- Clamps the pump cartridge of a bottle-top dispenser to its valve block. Users undo it by hand for cleaning.
- Datum: the top face of the cartridge's foot, Z upward.
- Foot: 24.8 mm across, with a 21 mm tube rising from it. The part is fitted over the tube from above.
- Block, PTFE: a 33 x 2 mm outside thread from Z -8.5 to its top at Z -0.5. The clamping force must go into the foot.
- Housing round the block: 55.5 mm across, top at Z 0.6. It is hollow inside, 51 mm across.
- Grip sleeve: 40.5 mm across, coming down to Z 3.5 at the lowest calibration setting. It must not strike this part. A knob on its side comes down to Z 10.5.
- A 100 N pull on the sleeve passes through the foot into this part.
- Acid splashes, 15 to 40 °C; yearly need 3,000.

In effect this is a union nut with a hand rim. A 3 mm floor with a 21.3 mm hole presses on the foot and stays 0.5 mm clear of the block's top, so the whole clamp reaches the cartridge. At a 100 N pull the floor shears at the thread's circle with 100 / (2π x 16.5 x 3) = 0.3 MPa.

The threaded skirt is 8.5 mm deep and covers all 8 mm of the block's thread, four turns. That spreads the load over the soft PTFE. The skirt's wall is 2.8 mm, and it hangs inside the hollow housing, out of sight.

The rim is 56 mm across, close to the housing below. Gripping at 28 mm radius gives leverage over a thread at 16.5 mm. The rim is hollow underneath, with 2 mm walls, to avoid a thick lump that would sink.

Inside it a 41.1 mm well receives the sleeve, with 0.3 mm round it and at least 0.5 mm under it.

It is moulded in polypropylene on an unscrewing core. With a smooth rim, nothing would keep the part from turning with that core, and wet gloves would slip on it. So the rim has 24 upright flutes, 3 mm wide and 0.8 mm deep at half its height. They run from its lower edge out through its top and widen upward, the way the mould draws off them. They leave 1.2 mm of its 2 mm wall.

The model, in build123d:

```python
"""Safety ring. z = 0 is the rim's lower edge, 1.3 mm above the top face of the cartridge's foot."""

from build123d import *

WALL = 2
PLAY = 0.3
RING_THREAD = (33, 2)
BOTTLE_H = 225
JOURNAL_H = 8.5
SOCKET_H = 50.5
BODY_H = 48.6
RING_D, RING_H, RING_FLOOR, RING_SKIRT, RING_GAP = 56, 8, 3, 8.5, 0.7
RING_FLUTES = 24
BODY_Z = BOTTLE_H + JOURNAL_H
RING_Z = BODY_Z + BODY_H + RING_GAP
FOOT_H = 3
SUPPORT_D = 21
SLEEVE_D = 40.5
CYLINDER_Z = BOTTLE_H + SOCKET_H
SUPPORT_Z = CYLINDER_Z + FOOT_H


def turned(profile, mode=Mode.ADD, plane=Plane.XZ, arc=360):
    """Revolves (r, z) points about the plane's upright; (r, z, R) rounds a corner, (r, z, rm, zm) ends an arc."""
    with BuildSketch(plane) as section:
        with BuildLine():
            for a, b in zip(profile, [*profile[1:], profile[0]]):
                ThreePointArc(a[:2], b[2:], b[:2]) if len(b) == 4 else Line(a[:2], b[:2])
        make_face()
        for r, z, radius in (p for p in profile if len(p) == 3):
            fillet(section.vertices().sort_by_distance((r, z))[0], radius)
    return revolve(section.sketch, Axis(plane.origin, plane.y_dir), arc, mode=mode)


r, well, thread, bore = RING_D / 2, SLEEVE_D / 2 + PLAY, RING_THREAD[0] / 2, (SUPPORT_D + PLAY) / 2
floor = SUPPORT_Z + FOOT_H - RING_Z
with BuildPart() as piece:  # union nut
    turned([(r, 0), (r - 0.15, RING_H, 0.8), (well + 0.1, RING_H, 0.4), (well, floor + RING_FLOOR, 0.5), (bore, floor + RING_FLOOR), (bore, floor), (thread, floor),
            (thread, floor - RING_SKIRT + 0.6), (thread + 0.6, floor - RING_SKIRT), (thread + 2.8, floor - RING_SKIRT), (thread + 2.95, floor, 0.5),
            (well + WALL, floor, 1), (well + WALL + 0.15, RING_H - WALL, 0.5), (r - WALL - 0.15, RING_H - WALL, 0.5), (r - WALL, 0)])
    with Locations((0, 0, RING_H / 2)), PolarLocations(r + 1, RING_FLUTES, 180 / RING_FLUTES):  # flutes for wet gloves, and against turning with the core
        Cone(1.65, 2.1, RING_H + 2, mode=Mode.SUBTRACT)  # wider upward, as the mould draws

result = piece.part
```
